A servo motor's encoder needs a rear cover that keeps out splashed coolant and carries the outlet for its lead. Take the shield's joint face as datum, with z rearward and x and y as seen from the shaft end.

The shield offers a 53 mm spigot, 5 mm long, with an O-ring at z 2, and M3 threads at (-17, -26.6) and every 90 degrees on. Screw heads 5.5 mm across stand 3.7 mm out of its face at (17, -26.6) and every 90 degrees on. The encoder is 47 mm across and its wire loop reaches z 30.

The outlet cover, 22.8 x 18 mm, sits on the -y side, centred at z 22.5. Its M2.5 screws lie at x 8.2, z 17.5 and at x -8.2, z 27.5, and enter 4.8 mm. A plug of 6.8 x 2.6 mm must pass under it.

Stay within 60 mm square and z 45; the outlet's face may lie up to 35 mm from the axis. The motor's four M5 mounting screws, with heads 8.5 mm across, go in from the rear past the cover's corners, 24.75 mm from the axis in both x and y. Make 50,000 a year.

A deep cup with an outlet on one side suits die casting in A380, with one slide for that side. Only the mouth, the threads and the screw holes are machined.

The cup is 33.5 mm long. Its floor is 2.5 mm thick, which leaves 1 mm behind the wire loop. Draft is 0.9 degrees outside and 1.7 inside, so that it leaves the die. The mouth is bored to 53 mm, 5.5 mm deep, with a slanted lead-in that squeezes the O-ring gently.

The outlet stands on a pad 33 mm from the axis. Its tapped holes are drilled 6.5 mm deep; from the bare wall they would break into the room, while from the pad at least 1.7 mm remains. The window is 10.6 x 10 mm at its mouth and lets the plug through.

Notches 4.5 mm deep in the joint face clear the shield's screw heads. Open corners 5.2 mm deep at the rear sink the cap's own M3 heads.

CAD program (CadQuery, mm):

```python
"""Encoder cap. Origin: the middle of the motor's rear face, with z toward the shaft: the shield's joint face, the brief's datum, lies at z 33.5."""

import math
import cadquery as cq

FRAME = 60
RELIEF = 20.2  # from the axis to the walls of the corner reliefs, which clear an M5 socket head by 0.3
RELIEF_R = 4.3
EDGE_R = 3
CAP_L = 33.5
LOBE = (17, 26.6)  # a frame screw: along its side, and out from the axis
NOTCH_R = 3.5
NOTCH_DEPTH = 4.5
REAR_NOTCH_DEPTH = 5.2
STOCK = 0.4
OUTER_DRAFT = 1.5
INNER_DRAFT = 3.5
CAP_DRAFT = 0.9
CAST_R = 1
SEAL_LEAD = (0.3, 0.8)  # 20 degree mouth for rubber: radial, axial
PITCH = {2.5: 0.45, 3: 0.5, 4: 0.7}
CLEARANCE = {2.5: 2.9, 3: 3.4}
SPIGOT_D = 53
CAP_FLOOR = 2.5
CAP_ROOM_D = 52.4
CAP_ROOM_DRAFT = 1.7
CAP_SEAT = 5.5
PAD_H = 3
CAP_WINDOW = (10.6, 10)
PAD_THREAD = 5.6
ENCODER_COVER = (22.8, 18, 11)
ENCODER_COVER_R = 2.2
Z_ENCODER_COVER = 11
ENCODER_SCREW = (8.2, 5)


def turned(point, angle):
    """A point (x, y), turned about the origin."""
    c, s = math.cos(math.radians(angle)), math.sin(math.radians(angle))
    return point[0] * c - point[1] * s, point[0] * s + point[1] * c


QUARTERS = (0, 90, 180, 270)
FRAME_SCREWS = [turned((LOBE[0], -LOBE[1]), a) for a in QUARTERS]
CAP_SCREWS = [turned((-LOBE[0], -LOBE[1]), a) for a in QUARTERS]
ENCODER_SCREWS = [turned(ENCODER_SCREW, a) for a in (0, 180)]
ENCODER_FACE_Y = -FRAME / 2 - PAD_H


def level(x, y, z, way=1):
    """A workplane at height z, looking up or down: a tapered extrusion narrows that way."""
    return cq.Workplane(cq.Plane(origin=(x, y, z), xDir=(1, 0, 0), normal=(0, 0, way)))


def rounded_rect(width, height, radius):
    return cq.Sketch().rect(width, height).vertices().fillet(radius)


def open_corner(at, angle, z, way, depth):
    """A round-cornered notch about a screw, open toward the angle and 90 degrees on."""
    dx, dy = turned((NOTCH_R, NOTCH_R), angle)
    return (
        level(at[0] + dx, at[1] + dy, z, way)
        .placeSketch(rounded_rect(4 * NOTCH_R, 4 * NOTCH_R, NOTCH_R))
        .extrude(depth, taper=INNER_DRAFT)
    )


def frame_section():
    corner = [(FRAME / 2, RELIEF), (RELIEF, RELIEF), (RELIEF, FRAME / 2)]
    corners = [turned(c, a) for a in QUARTERS for c in corner]
    inner = cq.selectors.BoxSelector((-RELIEF - 1, -RELIEF - 1, -1), (RELIEF + 1, RELIEF + 1, 1))
    return (
        cq.Sketch()
        .polygon(corners + corners[:1])
        .vertices(">X or <X or >Y or <Y")
        .fillet(EDGE_R)
        .reset()
        .vertices(inner)
        .fillet(RELIEF_R)
    )


def tapped_hole(size, thread):
    """A blind tapped hole, along +y from its mouth."""
    core, depth = (size - PITCH[size]) / 2, thread + 2 * PITCH[size]
    return (
        cq.Workplane("XY")
        .polyline([(0, 0), (size / 2, 0), (size / 2, thread), (core, thread), (core, depth),
                   (0, depth + core * math.tan(math.radians(20)))])
        .close()
        .revolve(360, (0, 0, 0), (0, 1, 0))
    )


def cap_room():
    top = CAP_L + STOCK
    lean = (top - CAP_FLOOR) * math.tan(math.radians(CAP_ROOM_DRAFT))
    return (
        cq.Workplane("XZ")
        .polyline([(0, CAP_FLOOR), (CAP_ROOM_D / 2 - lean, CAP_FLOOR), (CAP_ROOM_D / 2, top), (0, top)])
        .close()
        .revolve(360, (0, 0, 0), (0, 1, 0))
        .faces("<Z")
        .edges()
        .fillet(1.5 * CAST_R)
    )


def cap_casting():
    top = CAP_L + STOCK
    casting = (
        level(0, 0, top, -1)
        .placeSketch(frame_section())
        .extrude(top, taper=CAP_DRAFT)
        .faces("<Z")
        .edges()
        .fillet(CAST_R)
    )
    pad = (
        cq.Workplane("XZ", origin=(0, ENCODER_FACE_Y + PAD_H + 1, Z_ENCODER_COVER))
        .placeSketch(rounded_rect(ENCODER_COVER[0] + STOCK, ENCODER_COVER[1] + STOCK, ENCODER_COVER_R + STOCK / 2))
        .extrude(PAD_H + 1, taper=2 * OUTER_DRAFT)
    )
    window = (
        cq.Workplane(cq.Plane(origin=(0, ENCODER_FACE_Y, Z_ENCODER_COVER), xDir=(1, 0, 0), normal=(0, 1, 0)))
        .placeSketch(rounded_rect(*CAP_WINDOW, 2 * CAST_R))
        .extrude(FRAME / 6, taper=INNER_DRAFT)
    )
    casting = casting.union(pad).cut(cap_room()).cut(window)
    for shield_screw, cap_screw, angle in zip(FRAME_SCREWS, CAP_SCREWS, QUARTERS):
        # Room for the head of a shield screw
        casting = casting.cut(open_corner(shield_screw, angle - 90, top, -1, NOTCH_DEPTH + STOCK))
        casting = casting.cut(open_corner(cap_screw, angle + 180, 0, 1, REAR_NOTCH_DEPTH))
    return casting


# The joint face is machined, then the bore with a lead-in at its mouth
stock = cq.Workplane("XY", origin=(0, 0, CAP_L)).box(2 * FRAME, 2 * FRAME, 5 * STOCK, centered=(True, True, False))
seat = (
    cq.Workplane("XZ")
    .polyline([(0, CAP_L), (SPIGOT_D / 2 + SEAL_LEAD[0], CAP_L), (SPIGOT_D / 2, CAP_L - SEAL_LEAD[1]),
               (SPIGOT_D / 2, CAP_L - CAP_SEAT), (0, CAP_L - CAP_SEAT)])
    .close()
    .revolve(360, (0, 0, 0), (0, 1, 0))
)
screw_holes = cq.Workplane("XY").pushPoints(CAP_SCREWS).circle(CLEARANCE[3] / 2).extrude(CAP_L)

cap = cap_casting().cut(stock).cut(seat).cut(screw_holes)
for x, z in ENCODER_SCREWS:
    cap = cap.cut(tapped_hole(2.5, PAD_THREAD).translate((x, ENCODER_FACE_Y, Z_ENCODER_COVER + z)))

result = cap
```
